In a servo's gear train this compound gear turns on a short 1.5 mm pin that stands on a fixed hood. From the gear's underside, the hood is 6.6 mm across up to 1.7 mm, then 3.6 mm across up to 3.3, and the pin goes on to 11.3; a fixed boss begins at 9.9. Both neighbours turn on one axis, 8.0 mm away. A 10-tooth pinion, module 0.3, 20 degrees, shift +0.45, drives the gear between -0.4 and 1.9 mm, ratio 43:10. The gear drives a 30-tooth wheel, module 0.4, 25 degrees, shift -0.26, between 7.0 and 9.8 mm, ratio 3:1. Between 2.0 and 7.0 mm, nothing may reach further than 4.9 mm from the pin. Stall puts 37 mN m through it, greased, at up to 60 C. Yearly need: 200,000.

The hood stands where the hub would be, so the gear has to go over it like a cap. A drum, 9 mm outside and 7.2 inside, covers the hood with about 0.3 mm clear all round and stays 0.4 mm inside the 4.9 mm limit. The 43-tooth wheel, 1.6 mm thick, surrounds its foot, and the 10-tooth pinion stands on top.

A bore only above the hollow would be short and let the gear tilt, so a hub reaches down inside the drum to 3.4 mm, just over the hood's post. That makes 6.4 mm of bore at 1.53 mm.

I chose unfilled PEEK. Acetal slides well on the pin, but it is too weak for a hot stall. At stall the pinion's teeth carry 37 / 2, about 18 N, over a 2.8 mm face. With a form factor near 0.27 that is about 60 MPa. Acetal yields at 65 in a cool room but at about 45 at 60 C, so acetal teeth would be overloaded by a third there, even with rounded roots. PEEK still bears about 80 MPa at 60 C, a third more than the load, and also runs well on the pin. It costs far more than acetal, but a gear takes only 0.46 g. The mould is cut for PEEK's shrinkage and runs at about 180 C. Both sets of teeth and the bore are formed in one mould half; the other half's core makes the hollow.

CAD program (build123d, mm):

```python
"""Second gear, of unfilled PEEK, so that the pinion's teeth bear a hot stall. Its drum covers the hood over the motor pinion; inside it, a hub lengthens the bore toward the wheel."""

import math
from collections import namedtuple
from build123d import *

DRAFT = 0.5
BREAK = 0.2
ROOT = 0.3
Stage = namedtuple("Stage", "module angle pinion wheel pinion_shift wheel_shift pinion_addendum thinning")
STAGES = [Stage(0.3, 20, 9, 44, 0.45, -0.38, 0.9, 0.06),  # with the hobbed brass pinion
          Stage(0.3, 20, 10, 43, 0.45, -0.28, 0.9, 0.04),  # the backlash of the fast stages lets the nylon first gear swell
          Stage(0.4, 25, 10, 30, 0.2, -0.26, 1, 0.02),  # the two slow stages have stouter teeth
          Stage(0.5, 25, 10, 32, 0.2, -0.27, 1, 0.02)]
ROOT_RADIUS = 0.38  # in modules
PIN_D = 1.5
PIN_BOSS_D = 3.6
PIN_BORE = PIN_D + 0.03
HUB_TOP, FLOAT, PASSING = 22.4, 0.1, 0.4  # the centre pin's hub, the gap at each end of a gear, the gap between wheels
WHEEL_1 = 1
WHEEL_2, DRUM_D, DRUM_BORE, DRUM_H, DRUM_DEPTH, GEAR_2_H = 1.6, 9, 7.2, 6.6, 5.2, 9.8
HOOD_POST = 27.2
SLOPE = math.tan(math.radians(DRAFT))
GEAR_1_Z = HUB_TOP + FLOAT
GEAR_2_Z = GEAR_1_Z + WHEEL_1 + PASSING
UP = (Align.CENTER, Align.CENTER, Align.MIN)


def level(z):
    return Plane.XY.offset(z)


def edges_at(part, z):
    return part.edges().filter_by(lambda e: abs(e.bounding_box().min.Z - z) < 1e-3 and e.bounding_box().size.Z < 1e-3)


def rims_at(part, z, *diameters):
    return edges_at(part, z).filter_by(GeomType.CIRCLE).filter_by(lambda e: any(abs(2 * e.radius - d) < 0.02 for d in diameters))


def gear_outline(stage, wheel, z):
    """Involute teeth of a stage's pinion or wheel. On +x a pinion has a tooth, and a wheel a gap."""
    module = stage.module
    teeth, shift, addendum = (stage.wheel, stage.wheel_shift, 1) if wheel else (stage.pinion, stage.pinion_shift, stage.pinion_addendum)
    pressure, pitch = math.radians(stage.angle), module * teeth / 2
    base, root, tip = pitch * math.cos(pressure), pitch - module * (1.25 - shift), pitch + module * (addendum + shift)
    thickness = module * (math.pi / 2 + 2 * shift * math.tan(pressure)) - stage.thinning / 2

    def flank(radius, side):
        roll = math.acos(min(base / radius, 1))
        angle = thickness / (2 * pitch) + math.tan(pressure) - pressure - math.tan(roll) + roll
        return radius * math.cos(angle), side * radius * math.sin(angle)

    start = base if base - root > module / 3 else root
    with BuildSketch() as tooth:
        with BuildLine():
            for side in (1, -1):
                Line((0, 0), flank(start, side))
                ThreePointArc(flank(start, side), flank((start + tip) / 2, side), flank(tip, side))
            ThreePointArc(flank(tip, 1), (tip, 0), flank(tip, -1))
        make_face()
    with BuildSketch(level(z)) as gear:
        Circle(root)
        with PolarLocations(0, teeth, 180 / teeth if wheel else 0):
            add(tooth.sketch)
        fillet(gear.vertices().filter_by(lambda v: math.hypot(v.X, v.Y) < root + 1e-3), ROOT_RADIUS * module)
    return gear.sketch


hub = HOOD_POST + FLOAT - GEAR_2_Z
with BuildPart() as gear:
    extrude(gear_outline(STAGES[1], True, 0), WHEEL_2)
    Cone(DRUM_D / 2, DRUM_D / 2 - DRUM_H * SLOPE, DRUM_H, align=UP)
    fillet([*edges_at(gear, DRUM_H), *rims_at(gear, WHEEL_2, DRUM_D - 2 * WHEEL_2 * SLOPE)], ROOT)
    extrude(gear_outline(STAGES[2], False, DRUM_H), GEAR_2_H - DRUM_H)
    Cone(DRUM_BORE / 2, DRUM_BORE / 2 - DRUM_DEPTH * SLOPE, DRUM_DEPTH, align=UP, mode=Mode.SUBTRACT)
    with Locations((0, 0, hub)):
        Cone(PIN_BOSS_D / 2, PIN_BOSS_D / 2 + (DRUM_DEPTH - hub) * SLOPE, DRUM_DEPTH - hub, align=UP)
    fillet(edges_at(gear, DRUM_DEPTH), ROOT)
    Hole(PIN_BORE / 2)
    chamfer(rims_at(gear, hub, PIN_BORE), BREAK)

result = gear.part
```
